Please design the long member between the shoulder and elbow of a robot arm with about 1.3 m reach. At each end it meets a turned aluminium collar, 110 mm outside, with a tenon 102.8 mm in diameter and 25 mm long. The collars' shoulders are 390.2 mm apart. The joints are adhesive, with a 0.1 mm glue line.

The collars carry rings of screws that set the angle between the two joints, so both must be held at the right angle while the glue cures; 4 mm dowels are in stock. Three thin leads run inside. A two-part hose clamp with a 110 mm bore grips the outside.

Worst load is a bending moment of 430 N m. The arm should place cartons accurately, so stiffness counts. It works in a dusty hall and is seen by customers. Forty a year.

Bending governs, and a large thin tube is the light answer. The collars and hose clamp set 110 mm outside; I take a 4 mm wall in 6061-T6, about 1.4 kg. Under 430 N m its ends tilt by 430,000 × 390 / (69,000 × 1.87 × 10⁶) = 1.3 mrad.

Stock tube isn't round enough for a 0.1 mm glue line. So both ends are bored on the lathe to 103 mm, 27 mm deep, which leaves 2 mm beyond the tenon for surplus glue. The wall there is 3.5 mm and sees 14 MPa. The glue sees about 430,000 / (π × 51.4² × 25) = 2 MPa in shear.

A 4 mm hole is reamed 12 mm from each end, both on one line along the tube. Each tenon needs a matching hole, 12 mm from the collar's shoulder and drilled in one jig with its ring of screws. The dowels then fix the collars' angle before the glue sets. The tube is left as bare aluminium.

CAD program (CadQuery, mm):

```python
"""Upper arm tube."""

import cadquery as cq

UPPER_ARM = 612.7
LARGE_BRANCH, MEDIUM_BRANCH = 91, 71.5
LEAD_IN = 0.5
FLANGE_DOWEL = (4, 8)
UPPER_TUBE, TENON = (55, 4, 180), 25    # radius, wall, side of the pins
TUBE_BORING = 0.5
CLOCK_PIN = 12
COLLARS = {"Shoulder collar": 40, "Upper elbow collar": 20}   # flare
UPPER_SPAN = UPPER_ARM - LARGE_BRANCH - MEDIUM_BRANCH
UPPER_TUBE_LENGTH = UPPER_SPAN - COLLARS["Shoulder collar"] - COLLARS["Upper elbow collar"]

r, wall, pin_side = UPPER_TUBE
length = UPPER_TUBE_LENGTH
bore, seat, depth = r - wall, r - wall + TUBE_BORING, TENON + 2

link_tube = (
    cq.Workplane("XZ")
    .polyline([
        (seat, LEAD_IN), (seat + LEAD_IN, 0), (r, 0),
        (r, length), (seat + LEAD_IN, length), (seat, length - LEAD_IN),
        (seat, length - depth), (bore, length - depth), (bore, depth), (seat, depth),
    ])
    .close()
    .revolve(360, (0, 0, 0), (0, 1, 0))
)

over = 0.3      # the tool starts above the face
link_pin_holes = (
    cq.Workplane("YZ", origin=(r + over, 0, 0))
    .pushPoints([(0, CLOCK_PIN), (0, length - CLOCK_PIN)])
    .circle(FLANGE_DOWEL[0] / 2)
    .extrude(-(wall + 1 + over))
    .rotate((0, 0, 0), (0, 0, 1), pin_side)
)

result = link_tube.cut(link_pin_holes)
```
